- Top of a scissor jack. It joins the two upper arms to a grooved strip that takes the car's sill seam.
- Datum: the line through its two arm pivots, which are 35 mm apart.
- Arms: 36 mm wide, with teeth that mesh midway between the pivots and must be kept in line sideways.
- Rivets: 11.3 mm body through the back wall, 9.3 mm tail clamping the front wall.
- Strip: 2.66 mm steel, 31 mm wide and 68 mm long, lying across the jack and welded in. Its top face is 81 mm above the datum; its U is 17.3 mm wide outside and 14.7 mm deep.
- Closed, the saddle enters a 46.7 mm gap and must stop on two 11.3 mm rivets, 29.5 mm below its own pivots.
- Load 12.75 kN down. 200,000 a year. Damp.

The strip sits well above the pivots, so the saddle is a tall inverted U, 82 mm above the datum and 56 mm long. It's pressed from 2.66 mm S355, which welds to the strip, and electrocoated after welding. Under the strip's U the two walls carry 12,750 / (2 x 17.3 x 2.66) = 139 MPa.

It measures 44.9 mm over the walls, to enter the 46.7 mm gap. That leaves 39.6 mm inside, too loose to guide arms of 36 mm. A bead sunk 1.5 mm into each wall, midway between the pivots, closes the gap to 0.3 mm a side just where the teeth mesh, and stiffens the wall as well. The beads run out at the top so that they leave the die.

The notch follows the strip's section, with 0.3 mm of room at each side of the U, and locates it for welding. The skirts reach 23.75 mm below the pivots, where they meet the tops of the lower rivets as the jack closes.

CAD program (CadQuery, mm):

```python
"""Saddle."""

from math import atan2, cos, radians, sin, tan
import cadquery as cq

THICK = 2.66  # 12 gauge
PLAY = 0.3
ARM, PIVOT_X, PIVOT_Z = 188, 17.5, 48
CLOSED = 4.5
UPPER_W = 36
BASE_W = 98
EMBOSS_SLOPE = 35
SADDLE_L, SADDLE_H, SADDLE_BEND = 56, 82, 4
SKIRT_R = 8  # below the rivets
BEAD_W, BEAD_D, BEAD_SHOULDER, BEAD_POINT, BEAD_R, BEAD_TIP_R = 20, 1.5, 17, -10, 40, 6
GROOVE_W, GROOVE_D, FLOOR_BEND, SHOULDER_BEND = 12, 12, 2.2, 3.5
STRIP_W = 31
STRIP_GAP = 0.5
STRIP_Z = 81
RIVET_HOLE = 11.5
TAIL_HOLE = 9.5
KNEE_Z = PIVOT_Z + ARM * sin(radians(CLOSED))
TOP_Z = 2 * KNEE_Z - PIVOT_Z
SADDLE_W = UPPER_W + 2 * (PLAY + BEAD_D + THICK)
SKIRT = TOP_Z - PIVOT_Z - RIVET_HOLE / 2  # wound shut, the saddle is drawn down on the base rivets


def rivet_holes():
    """A pair of rivets passes through the back wall with its bodies, and through the front wall with its tails."""
    pair = [(-PIVOT_X, 0), (PIVOT_X, 0)]
    bodies = cq.Workplane("XZ").pushPoints(pair).circle(RIVET_HOLE / 2).extrude(-BASE_W)
    tails = cq.Workplane("XZ").pushPoints(pair).circle(TAIL_HOLE / 2).extrude(BASE_W)
    return bodies.union(tails)


def groove_form():
    """The room above the groove strip's underside."""
    # the strip has room at its sides and lies on the notch's floor
    wall, rim = GROOVE_W / 2 + THICK + PLAY, STRIP_W / 2 + STRIP_GAP + PLAY
    lip = STRIP_Z - THICK
    floor_r = FLOOR_BEND + THICK
    return (
        cq.Workplane("XZ")
        .moveTo(0, lip - GROOVE_D)
        .lineTo(wall - floor_r, lip - GROOVE_D)
        .tangentArcPoint((floor_r, floor_r))
        .lineTo(wall, lip - SHOULDER_BEND)
        .tangentArcPoint((SHOULDER_BEND, SHOULDER_BEND))
        .lineTo(rim, lip)
        .lineTo(rim, STRIP_Z + THICK)
        .lineTo(0, STRIP_Z + THICK)
        .mirrorY()
        .extrude(SADDLE_W, both=True)
    )


def bead(inset):
    """Stiffens a wall of the saddle, and its back keeps the teeth in line."""
    grow = inset * tan(radians(EMBOSS_SLOPE / 2))
    lean = atan2(BEAD_W / 2, BEAD_SHOULDER - BEAD_POINT)
    tip_r, bend_r = BEAD_TIP_R + grow, BEAD_R + grow
    # centres of the tip's and the right shoulder's arcs
    tip_y = BEAD_POINT + BEAD_TIP_R / sin(lean)
    bend_x, bend_y = BEAD_W / 2 - BEAD_R, BEAD_SHOULDER + BEAD_R * tan(lean / 2)

    tip = (tip_r * cos(lean), tip_y - tip_r * sin(lean))
    low, mid, high = [(bend_x + bend_r * cos(a), bend_y - bend_r * sin(a)) for a in (lean, lean / 2, 0)]
    return (
        cq.Workplane("XZ")
        .moveTo(-tip[0], tip[1])
        .threePointArc((0, tip_y - tip_r), tip)
        .lineTo(*low)
        .threePointArc(mid, high)
        .lineTo(high[0], 2 * SADDLE_H)
        .lineTo(-high[0], 2 * SADDLE_H)
        .lineTo(-high[0], high[1])
        .threePointArc((-mid[0], mid[1]), (-low[0], low[1]))
        .close()
        .extrude(BEAD_D, taper=90 - EMBOSS_SLOPE)
    )


def saddle_form(inset):
    """The room within the saddle's outer face (inset 0) or inner face (inset THICK), before it is trimmed."""
    form = (
        cq.Workplane("XY", origin=(0, 0, SADDLE_H - inset))
        .rect(SADDLE_L + SKIRT, SADDLE_W - 2 * inset)
        .extrude(-(SADDLE_H + SKIRT + THICK))
        .edges("|X and >Z")
        .fillet(SADDLE_BEND + THICK - inset)
    )
    # sunk and run out at the top, so that they leave the die
    back = bead(inset).translate((0, SADDLE_W / 2 - inset, 0))
    return form.cut(back).cut(back.rotate((0, 0, 0), (0, 0, 1), 180))


side = (
    cq.Workplane("XZ")
    .center(0, (SADDLE_H - SKIRT) / 2)
    .rect(SADDLE_L, SADDLE_H + SKIRT)
    .extrude(SADDLE_W, both=True)
    .edges("|Y")
    .edges("<Z")
    .fillet(SKIRT_R)
    .cut(groove_form())
)

saddle = saddle_form(0).cut(saddle_form(THICK)).intersect(side).cut(rivet_holes())

result = saddle
```
